In a vacuum interrupter, this conductor carries the moving contact: 630 A, 20 kA for 3 s, pressed shut with 1,500 N. Measure from the back of the contact disc, with the contacts closed. The disc has a 12 hole, 3.3 deep. At 33.5 a 1 mm cup with a 22.1 hole is brazed on, and a bellows of 29 bore behind it seals the vacuum. A guide of 22.1 bore runs from 51.5 to 77.5. Its 3 mm pin, at 74.5, reaches to 9.2 from the axis and must stop any twist. A sliding contact for a 22 shaft bears from 83.5 to 100.5. At 113.5 the drive's M10 stud enters by 19. To open, the conductor moves 9 toward the drive, with disc and cup. Both are brazed to it in a vacuum furnace. 900 a year.

Anything brazed inside a vacuum bottle must give off no gas, so the stem is oxygen-free copper, turned from bar.

The shaft is 22 across, as guide and sliding contact need: 380 mm², or 1.7 A/mm². At one end a spigot of 11.9, 3 long, centres the disc for brazing. A collar of 30 gives the cup a shoulder at 33.5, which sets its height for brazing. A cone leads up to it on the contact's side.

The far end has an M10 thread 25 deep. Around it 302 mm² remain, so 1,500 N gives 5 MPa, which copper softened by the furnace can bear.

A groove 3.2 wide and 2 deep takes the guide's pin. Its centres lie 13 apart, at 65 and 78, for the travel of 9 and 3 of wear with 0.5 to spare at each end. As the contacts burn away the stem closes further, and the drive's spring follows 3 of that. With centres only 10 apart, for the travel alone, the groove's end would meet the pin after 0.6 of wear, and the pin would then take the force that should press the contacts shut. With the contacts open, the groove's end lies 5.1 inside the sliding contact, so its edges are rounded by 0.3. Silver plating follows after brazing, for the sliding contact.

The model, in build123d:

```python
"""Moving stem. z runs toward the drive; the back of the contact disc lies at z = 86.5."""

import math
from build123d import *

BRAZE_GAP = 0.1
GAP, WIPE = 9, 3  # the travel, and the wear that the drive's spring follows
BOTTLE_L, BOTTLE_STEM, BOTTLE_THREAD, BOTTLE_HEAD, BOTTLE_COLLAR, SPIGOT = 200, 22, 25, (40, 8), (30, 3), (12, 3)
CERAMIC, ELECTRODE, BELLOWS, STEM_GUIDE = (68, 58, 62), (42, 8), (40, 29, 36), (40, 6, 20)  # diameters, then lengths
CUP_T = 1
END_CAP = (52, 12, 28, 67)
BOTTLE_WAIST = BOTTLE_HEAD[1] + END_CAP[1] + CERAMIC[2] + CUP_T
BOTTLE_FOOT, TOUCH = 2 * BOTTLE_WAIST - BOTTLE_HEAD[1], BOTTLE_WAIST - GAP / 2
BELLOWS_ENDS = (BOTTLE_FOOT - CUP_T - BELLOWS[2], BOTTLE_FOOT - CUP_T)
TWIST_GROOVE = (3.2, 2)
TWIST_EDGE = 0.3  # rounds the groove's mouth, which runs into the sliding contact
TWIST_AT = BOTTLE_FOOT + STEM_GUIDE[1] / 2
TWIST_WAY = (TWIST_AT - GAP - 0.5, TWIST_AT + WIPE + 0.5)
X, Y, Z = Vector(1, 0, 0), Vector(0, 1, 0), Vector(0, 0, 1)
WAYS = {"X": X, "Y": Y, "Z": Z}
CUT = Mode.SUBTRACT
MIDDLE = [(0, 0)]


def across(axis, at):
    return {"X": Plane.YZ.offset(at), "Y": Plane.XZ.offset(-at), "Z": Plane.XY.offset(at)}[axis]


def span(pair):
    return pair[1] - pair[0]


def boss(axis, reach, d, centres=MIDDLE, mode=Mode.ADD):
    with BuildSketch(across(axis, reach[0])) as circles:
        with Locations(*centres):
            Circle(d / 2)
    extrude(circles.sketch, amount=span(reach), dir=WAYS[axis], mode=mode)


def drill(axis, reach, d, centres=MIDDLE):
    boss(axis, reach, d, centres, CUT)


def slot(axis, reach, wide, start, end, mode=CUT):
    run = Vector(*end) - Vector(*start)
    with BuildSketch(across(axis, reach[0])) as outline:
        with Locations(Vector(*start) + run / 2):
            SlotCenterToCenter(run.length, wide, rotation=math.degrees(math.atan2(run.Y, run.X)))
    extrude(outline.sketch, amount=span(reach), dir=WAYS[axis], mode=mode)


def turned(corners, mode=Mode.ADD):
    """A half section of corners (diameter, z) or (diameter, z, radius), revolved about Z."""
    with BuildSketch(Plane.YZ) as section:  # so the seam keeps clear of the groove
        Polygon(*[(c[0] / 2, c[1]) for c in corners], align=None)
        for d, z, radius in (c for c in corners if len(c) > 2):
            fillet(section.vertices().sort_by_distance((d / 2, z, 0))[0], radius)
    revolve(section.sketch, Axis.Z, mode=mode)


(collar, thick), (spigot, long), start, seat = BOTTLE_COLLAR, SPIGOT, TOUCH + ELECTRODE[1], BELLOWS_ENDS[0] - CUP_T
with BuildPart() as part:
    turned([(0, start - long), (spigot - BRAZE_GAP, start - long), (spigot - BRAZE_GAP, start), (BOTTLE_STEM, start), (BOTTLE_STEM, seat - thick - 4), (collar, seat - thick),
            (collar, seat), (BOTTLE_STEM, seat), (BOTTLE_STEM, BOTTLE_L - 2), (BOTTLE_STEM - 2, BOTTLE_L), (0, BOTTLE_L)])
    drill("Z", (BOTTLE_L - BOTTLE_THREAD, BOTTLE_L), 10)
    slot("X", (BOTTLE_STEM / 2 - TWIST_GROOVE[1], collar), TWIST_GROOVE[0], *[(0, z) for z in TWIST_WAY])
    fillet([edge for edge in part.edges() if edge.center().X > BOTTLE_STEM / 2 - 0.2], TWIST_EDGE)  # the groove's mouth

result = part.part
```
